A small aircraft launcher stretches a band inside its rail with a rope tackle. This part closes the rail's rear end and carries the fixed side of the tackle.

Datum: the rail's end face, underside and centre plane; x rearward, y right, z up.

- Rail end: 50 wide, 42 high. The part must not stand out beyond that outline.
- Pulley: 28 diameter, 10.4 wide, with each side of its rim bevelled over 3.4 of the radius and 2.2 of the width, centred at x 15, y 8.5, z 8.5, on a 10 mm ground axle along y. It must reach below the rail.
- The 2.5 mm rope ends here at y −8.5, z 18.5, held by a knot.
- Loads from the tackle, both forward: 1,000 N at the knot, 2,000 N at the pulley.
- A 4 mm tensioning line is tied on behind the rail at x 22, z 33.
- A stand shoe lies underneath, with M5 screws at x 25, y ±18, and ties the part to the rail.
- Outdoors, with sand. 100 a year.

The tackle's forces push this part against the rail, so it can be a plain block of the rail's section, 32 mm long. I mill it from aluminium 6061-T6 and anodise it.

The pulley sits in a pocket from below, 11 wide and 24 deep. That leaves 0.3 mm at each side of the pulley and 1.5 mm above it. The axle's hole runs right through and is reamed 0.03 under size, so the axle is pressed in. The thinner cheek is 11 mm: even the pulley's whole 2,000 N on 11 x 10 mm is 18 MPa.

The rope passes a 3 mm hole, and its knot sits in an 8 mm counterbore, 12 deep, from the rear. The counterbore clears the axle's hole by 2.8 mm. A 6.5 mm cross hole takes the tensioning line. The M5 threads are 9 mm deep. A second hollow, 16 deep, opens to the front. Pocket corners have a radius of 4.2 mm for an ordinary end mill.

CAD program (build123d, mm):

```python
"""Rear block. Here x counts from 1030 ahead of the rail's end face; y and z are the brief's."""

from build123d import *

rail_length = 1030
rail_w = 50
rail_top = 42
rail_screw_y = 18
rear_block = (32, rail_w, rail_top)
block_slot = (11, 30, 52)
rear_pulley = (rail_length + 15, 8.5)
axle_d = 10
rear_anchor = (rail_length + 22, 33)
anchor_hole = 6.5
band_z = 18.5
tackle_y = 8.5
end_shoe_screws = (1008, 1055)
axle_press = 0.03
SIDES = (-1, 1)  # left, right


def seat(origin, z_dir, x_dir=None):
    """The place whose z axis points along z_dir."""
    return Plane(origin=origin, x_dir=x_dir, z_dir=z_dir).location


def block(x0, x1, y0, y1, z0, z1):
    return Solid.make_box(abs(x1 - x0), abs(y1 - y0), abs(z1 - z0), Plane((min(x0, x1), min(y0, y1), min(z0, z1))))


def rod(start, along, d, length):
    return Solid.make_cylinder(d / 2, length, Plane(start, z_dir=along))


block_thread = (9, 12)


def tapped(at, along, d, thread, drilled):
    """A blind tapped hole: the thread, and the tapping drill's depth below it."""
    return [rod(at, along, d, thread), rod(at, along, d - {2: 0.4, 4: 0.7, 5: 0.8, 8: 1.2, 12: 1.8}[d], drilled)]


pocket_r = 4.2
rear_pocket = (30.5, 24)
dead_end = (3, 8, 12)
rear_hollow = (33.5, 28, 12, 16)  # in the rear block, behind the rail's bore: z, width, height, depth

long, wide, high = rear_block
with BuildPart() as part:
    add(block(rail_length, rail_length + long, -wide / 2, wide / 2, 0, high))
    with BuildSketch(), Locations((rail_length, tackle_y)):  # pocket of the pulley
        RectangleRounded(2 * rear_pocket[0], block_slot[0], pocket_r)
    extrude(amount=rear_pocket[1], mode=Mode.SUBTRACT)
    add(rod((rear_pulley[0], -wide / 2, rear_pulley[1]), (0, 1, 0), axle_d - axle_press, wide), mode=Mode.SUBTRACT)
    with BuildSketch(Plane.YZ.offset(rail_length)), Locations((0, rear_hollow[0])):
        RectangleRounded(*rear_hollow[1:3], pocket_r)
    extrude(amount=rear_hollow[3], mode=Mode.SUBTRACT)
    with Locations(seat((rail_length + long, -tackle_y, band_z), (1, 0, 0))):  # the tackle's rope ends here
        CounterBoreHole(dead_end[0] / 2, dead_end[1] / 2, dead_end[2])
    add(rod((rear_anchor[0], -wide / 2, rear_anchor[1]), (0, 1, 0), anchor_hole, wide), mode=Mode.SUBTRACT)  # eye of the tensioning line
    for side in SIDES:
        add(tapped((end_shoe_screws[1], side * rail_screw_y, 0), (0, 0, 1), 5, *block_thread), mode=Mode.SUBTRACT)

result = part.part
```
